A small four-rotor research craft has four arms clamped between two plates at its centre. This is the plate under the arms. One is needed a year.

Datum: the craft's centre, with x and y along the arms.

1. Each arm is 8 mm wide, lies flat on the plate and starts 22 mm from the centre. M2 bolts pass down through it at 26 and 38 mm.
2. Four M3 rods carry the other decks. They stand on a 77 mm square, at x and y = ±38.5 mm, with 6 mm washers.
3. Full thrust on an arm pulls the plate outwards along that arm with 99 N. All four arms may pull at once.
4. Cables climb past all four sides, at least 46 mm from the centre.
5. It flies, so spare metal should go. It is used outdoors in dry weather.

The pull runs in straight lines from arm to opposite arm, so the metal belongs under the arms and round the rim. I cut the plate from 1 mm 7075-T6 sheet, 85 mm square, which puts 2.4 mm of metal outside each 3.2 mm rod hole and stays clear of the cables. A laser cuts the outline and all holes in one set-up.

Four 27 mm square windows, centred 20 mm out in x and y, remove about 8 g. They leave a cross of strips 13 mm wide under the 8 mm arms, and a 9 mm rim that ties the rods together. At the inner bolt, a strip has 13 - 2.2 = 10.8 mm2 left, so 99 N gives about 9 MPa. The windows' corners have a 6 mm radius, to spread the stress where strip meets rim. Bolt holes are 2.2 mm, for M2. Black anodising protects the sheet outdoors.

The part in CadQuery (millimetres):

```python
"""Lower hub plate."""

import math
import cadquery as cq

ARMS = (0, 90, 180, 270)
BOLT_HOLE = 2.2
HUB_BOLT_R = (26, 38)
DECK = 85
DECK_T = 1
DECK_CORNER = 2
ROD_HOLE = 3.2
ROD_PITCH = 77
HUB_WINDOW, HUB_WINDOW_PITCH, WINDOW_CORNER = (27, 27), 40, 6  # lightening holes in the lower hub plate
RODS = [(sx * ROD_PITCH / 2, sy * ROD_PITCH / 2) for sx, sy in ((1, 1), (-1, 1), (-1, -1), (1, -1))]
HUB_WINDOWS = [(sx * HUB_WINDOW_PITCH / 2, sy * HUB_WINDOW_PITCH / 2) for sx in (-1, 1) for sy in (-1, 1)]


def polar(radius, angle):
    return radius * math.cos(math.radians(angle)), radius * math.sin(math.radians(angle))


FRAME_BOLTS, RIM_BOLTS = ([polar(r, a) for a in ARMS] for r in HUB_BOLT_R)
HUB_BOLTS = FRAME_BOLTS + RIM_BOLTS

windows = (
    cq.Workplane("XY")
    .pushPoints(HUB_WINDOWS)
    .rect(*HUB_WINDOW)
    .extrude(DECK_T)
    .edges("|Z")
    .fillet(WINDOW_CORNER)
)

plate = (
    cq.Workplane("XY")
    .box(DECK, DECK, DECK_T, centered=(True, True, False))
    .edges("|Z")
    .fillet(DECK_CORNER)
    .faces(">Z")
    .workplane(origin=(0, 0, DECK_T))
    .pushPoints(RODS)
    .hole(ROD_HOLE)
    .faces(">Z")
    .workplane(origin=(0, 0, DECK_T))
    .pushPoints(HUB_BOLTS)
    .hole(BOLT_HOLE)
    .cut(windows)
)

result = plate
```
